The front of an oil sprayer's round head needs a plate that carries the spray nozzle and frames a pouring flap above it. Datum: head axis, z up from the head's lower edge, front at −x; mm.

1. Head wall: outside radius 36.5, inside 34.2 growing to 34.8 at the top, z 56. Its U-shaped slot is 22.6 wide, growing to 23.2 at its open top, with a round bottom at z 18.2. Finish flush.
2. Inside, a deck lies at z 12.6, with a rim of radius 32.7 up to z 15.4. A cover's skirt, of radius 33.1 to 34.5, comes down to z 48.1 beyond |y| 9.5.
3. Nozzle disc: ø16, axis at z 28.5, back face at x −34.2. Two legs, 7.6 wide, pass rearward above and below the axis, 10.3 over their outer faces. It must not turn. Between the legs, the nozzle's barrel, ø7.6, and a collar 7.5 high and 6.6 wide reach forward to the disc's back face. The other parts behind begin 1.6 behind that face.
4. Flap: 18 wide, with a round lower end at z 39.5. It must swing out freely.
5. The nozzle carries its own oil pressure.
6. 200,000 a year.

Everything around the plate goes together from inside and above, so it can be trapped without a fastener. It fills the slot with a seam of 0.12 mm. Behind the wall it has a flange 26.8 mm wide and about 1.5 mm thick, which overlaps the slot by about 2 mm a side and stops it coming out forwards. The deck's rim stops its foot going in. The cover's skirt keeps it down, and stands 0.2 mm behind its two upper ends, so the top can't tip in either.

The disc lies in a seat of ø16.2 mm with a floor 1.5 mm thick. That fits the 1.6 mm before the parts behind it. A window of 10.8 × 7.8 mm lets through the legs and the barrel between them. It leaves the legs 0.1 mm at each side edge, so they can't turn.

The flap's opening is 18.6 mm wide and starts 0.7 mm under the flap's end. All these shapes open to the front or the back, so PP in a plain two-plate mould makes the piece without side cores.

The model, in CadQuery:

```python
"""Front plate."""

from math import radians, tan
import cadquery as cq

WALL = 2
DRAFT = 0.6
PLAY = 0.2
SLOPE = tan(radians(DRAFT))
SHOULDER = 135
NECK_H = 10
GASKET_T = 2
GASKET_SQUEEZE = 0.4
BOTTLE_H = SHOULDER + NECK_H
HEAD_Z, HEAD_R, HEAD_H = 136, 36.5, 56
PLATE_HALF, PLATE_Z, FLAP_HALF, FLAP_Z, NOZZLE_Z = 11.2, 18.3, 9.1, 39.5, 28.5
BORE_R = 34.2
ROOF = BOTTLE_H - HEAD_Z + GASKET_T - GASKET_SQUEEZE
DECK = ROOF + WALL
SKIRT_Z = 48
DISC_X = -34.2
DISC_R = 8
SEAT_T = 1.5
BARREL_R = 3.8
LEG_T = 1.3


def bore(z):
    """The shell's inside radius at a height."""
    return BORE_R + z * SLOPE


def turned(*profile):
    """A body of revolution about z through (r, z)."""
    return cq.Workplane("XZ").polyline(profile).close().revolve(360, (0, 0, 0), (0, 1, 0))


def u_shape(half, bottom):
    """A drafted U through the front of the head, open at the top."""
    centre, top = bottom + half, HEAD_H + 1
    mouth = half + (top - centre) * SLOPE
    return (
        cq.Workplane("YZ", origin=(-HEAD_R - 1, 0, 0))
        .moveTo(half, centre)
        .lineTo(mouth, top)
        .lineTo(-mouth, top)
        .lineTo(-half, centre)
        .threePointArc((0, bottom), (half, centre))
        .close()
        .extrude(10)
    )


NOZZLE = cq.Plane(origin=(DISC_X, 0, NOZZLE_Z), xDir=(0, 0, 1), normal=(-1, 0, 0))

plate = turned(
    (bore(0), 0), (HEAD_R, 0), (HEAD_R, HEAD_H - 0.4), (HEAD_R - 0.4, HEAD_H), (bore(HEAD_H), HEAD_H)
).intersect(u_shape(PLATE_HALF, PLATE_Z))

# flange behind the shell's wall
flange = (
    turned((32.8, DECK + PLAY), (bore(DECK + PLAY), DECK + PLAY), (bore(SKIRT_Z), SKIRT_Z), (33.1, SKIRT_Z))
    .intersect(
        cq.Workplane("XY", origin=(-HEAD_R, 0, 0))
        .box(20, 2 * PLATE_HALF + 4.4, HEAD_H, centered=(True, True, False))
    )
    .cut(u_shape(PLATE_HALF - 1.6, PLATE_Z + 1.5))
)

# the disc's seat, with a window that keys its legs
seat = cq.Workplane(NOZZLE).workplane(offset=-SEAT_T).circle(DISC_R + 1.7).extrude(SEAT_T + 0.5)
recess = cq.Workplane(NOZZLE).circle(DISC_R + 0.1).extrude(5)
window = cq.Workplane(NOZZLE).box(2 * (BARREL_R + LEG_T + 0.3), 2 * (BARREL_R + 0.1), 2 * SEAT_T)

result = (
    plate.union(flange)
    .union(seat)
    .cut(recess)
    .cut(window)
    .cut(u_shape(FLAP_HALF + PLAY, FLAP_Z - 0.7))
)
```
